With wet hands and no tools, an owner must be able to take a pool cleaner's hose swivel apart, yet six jerks a second must not loosen it. This nut seats on a collar 68 mm across (height zero) and holds it down on a neck with an outside thread of 56 mm by 4 mm, 1 mm deep, from 9.5 to 27.5 mm; two ribs on the neck reach a radius of 30.55 mm up to 4.5 mm. It also retains a 40 mm pipe that must keep turning, whose 48 mm flange lies from 31.7 to 34.7 mm, against a pull of 150 N along or 100 N across the hose, at a height of 183 mm. A wheel's hub starts at 90 mm; the moulder has no unscrewing cores, and makes 30,000 a year for chlorinated water and sun.

Without an unscrewing core, the thread must strip off. PP allows it: a 1 mm ridge on a 26.8 mm radius stretches the warm nut by 3.7 %. The neck has four turns, but the lowest third of a turn faces the skirt's cone; the other 3.7, engaged by 0.85 mm, carry 150 N at 0.28 MPa. The pull across is harder on them: 100 N at 183 mm tips the nut with 18 N m, which puts up to 18,300 / (π × 27.4²) = 7.8 N on each millimetre round the thread, or 2.5 MPa. PP yields at about 30 MPa.

The nut bottoms on the collar, which fixes the shoulder over the pipe's flange at 35.7 mm. That leaves 1 mm of end play however hard the nut is tightened. The shoulder is the end of an inner sleeve, which also guides the pipe. A ring-shaped pocket behind the sleeve avoids a wall more than 8 mm thick, which would sink.

Twenty-four teeth in the skirt, at 30.2 mm radius, overlap the neck's ribs by 0.35 mm and click over them, which resists the jerks. Outside, the nut tapers from 67 to 45 mm over a height of 67 mm, and 15 flutes give wet fingers a grip.

The part in FreeCAD (millimetres):

```python
"""Hand nut. Clamps the collar on the neck, traps the hose pipe's flange with end play, and clicks so that the jerks can't undo it.
z = 0 is the collar's top. SEAM, NECK_TOP, THREAD_FROM and PIPE_AT are stations, counted from a point 239.5 mm below it."""

import math
import FreeCAD as App
import Part
from FreeCAD import Vector

SEAM = 239.5
NECK_TOP = 268
THREAD_D, THREAD_PITCH, THREAD_DEPTH, THREAD_FROM, THREAD_TURNS = 56, 4, 1, 250, 4  # a closure thread on a neck wall of 4 mm
THREAD_CREST, THREAD_FLANK, THREAD_DRAFT, THREAD_PLAY = 1.2, 30, 1, 0.15  # 5 N m and a haul on the hose wedge the walls 0.1 mm apart, of 0.85 engaged
SKIRT_R = 31.2
CLICKS = 24
CLICK_R = 30.2
CLICK_H = 4.5
NUT = [(33.6, 0.7), (32.3, 20), (29.5, 42), (26.3, 56), (22.6, 67)]
FLUTES, FLUTE_R = 15, 5
PIPE_R = 20
WASHER_T = 3.2
PIPE_FLANGE_T = 3
END_PLAY = 1
PIPE_AT = NECK_TOP + WASHER_T
ORIGIN, Z_AXIS = Vector(0, 0, 0), Vector(0, 0, 1)


def slope(degrees):
    return math.tan(math.radians(degrees))


def curve(points, y=0):
    spline = Part.BSplineCurve()
    spline.interpolate([Vector(x, y, z) for x, z in points])
    return spline.toShape()


def bounded(y, *runs):
    """A face at y inside runs of (x, z): each run is a spline, and straight lines link the runs."""
    edges = []
    for run, after in zip(runs, runs[1:] + runs[:1]):
        if len(run) > 2:
            edges.append(curve(run, y))
        elif len(run) == 2:
            edges.append(Part.makeLine(*[Vector(x, y, z) for x, z in run]))
        if math.dist(run[-1], after[0]) > 1e-6:
            edges.append(Part.makeLine(Vector(run[-1][0], y, run[-1][1]), Vector(after[0][0], y, after[0][1])))
    return Part.Face(Part.Wire(edges))


def polygon(points, y=0):
    return bounded(y, *([p] for p in points))


def thread_r(station):
    """Major radius of the neck's thread, which tapers for the nut's draft."""
    return THREAD_D / 2 - slope(THREAD_DRAFT) * (station - THREAD_FROM)


def thread_turns(crest_r, width, z, turns):
    """A thread's ridge about Z, from the radius and the width of its crest; its root is sunk a little into its core."""
    depth, steps = THREAD_DEPTH + 0.4, 36
    crest, root = width / 2, width / 2 + depth * slope(THREAD_FLANK)
    tooth = polygon([(crest_r, z - crest), (crest_r - width * slope(3 * THREAD_DRAFT), z + crest), (crest_r - depth, z + root), (crest_r - depth, z - root)]).OuterWire
    rises = [THREAD_PITCH * k / steps for k in range(round(turns * steps) + 1)]
    sections = [tooth.translated(Vector(-rise * slope(THREAD_DRAFT), 0, rise)).rotated(ORIGIN, Z_AXIS, 360 * rise / THREAD_PITCH) for rise in rises]
    return Part.makeLoft(sections, True, False, False, 8)


def click_section(z, tip, back, half):
    """A tooth or rib of the nut's lock, with flanks of 30 degrees from its tip and straight sides behind them."""
    shoulder = tip + math.copysign((half - 0.3) * slope(30), back - tip)
    side = [(tip, 0.3), (shoulder, half), (back, half + 0.1)]
    points = [Vector(x, y, z) for x, y in side + [(x, -y) for x, y in side[::-1]]]
    return Part.makePolygon(points + points[:1])


NUT_SHOULDER = PIPE_AT + PIPE_FLANGE_T + END_PLAY - SEAM
JOURNAL_R = PIPE_R + 0.3
NUT_CORE = [(thread_r(station) + THREAD_PLAY - THREAD_DEPTH, station - SEAM) for station in (THREAD_FROM + 1, PIPE_AT)]
NUT_ROOM = [(0, 0), (SKIRT_R, 0), (SKIRT_R - 0.3, CLICK_H + 1.5), (29.6, THREAD_FROM - SEAM - 2), *NUT_CORE, (26, 40), (24, 55), (22.8, 55),
            (22.6, NUT_SHOULDER), (JOURNAL_R + 0.7, NUT_SHOULDER), (JOURNAL_R + 0.55, NUT_SHOULDER + 0.6), (JOURNAL_R, NUT[-1][1]), (0, NUT[-1][1])]


def nut_outside():
    flank = curve(NUT)
    sections = []
    for t, depth in ((0.02, -0.1), (0.12, 0.7), (0.3, 1.2), (0.5, 1.4), (0.7, 1.2), (0.87, 0.8), (0.98, -0.1)):
        p = flank.valueAt(flank.getParameterByLength(t * flank.Length))
        sections.append(Part.Wire([Part.makeCircle(FLUTE_R, Vector(p.x + FLUTE_R - depth, 0, p.z))]))
    flute = Part.makeLoft(sections, True, False, False, 8)
    nut = bounded(0, NUT, [(0, NUT[-1][1])], [(0, 0), (NUT[0][0] - 0.6, 0)]).revolve(ORIGIN, Z_AXIS, 360)
    return nut.cut([flute.rotated(ORIGIN, Z_AXIS, 360 * k / FLUTES - 5) for k in range(FLUTES)])


def nut_room():
    """The nut's inside. Its thread bears on the lower flank of the neck's for about 3.7 turns, and runs out in the skirt."""
    groove = THREAD_PITCH - THREAD_CREST - 2 * THREAD_DEPTH * slope(THREAD_FLANK)
    start = THREAD_FROM - THREAD_PITCH + (groove - THREAD_CREST) / 2 + THREAD_PLAY * slope(THREAD_FLANK) - 0.02
    room = polygon(NUT_ROOM).revolve(ORIGIN, Z_AXIS, 360)
    room = room.fuse(thread_turns(thread_r(start) + THREAD_PLAY, groove, start - SEAM, THREAD_TURNS + 1.25))
    click = Part.makeLoft([click_section(z, CLICK_R - lean, SKIRT_R + 1, 2.4) for z, lean in ((-1, 0), (CLICK_H + 5, 0.2))], True, True)
    return room.cut([click.rotated(ORIGIN, Z_AXIS, 360 * (k + 0.5) / CLICKS) for k in range(CLICKS)])


result = nut_outside().cut(nut_room())
Part.show(result)
```
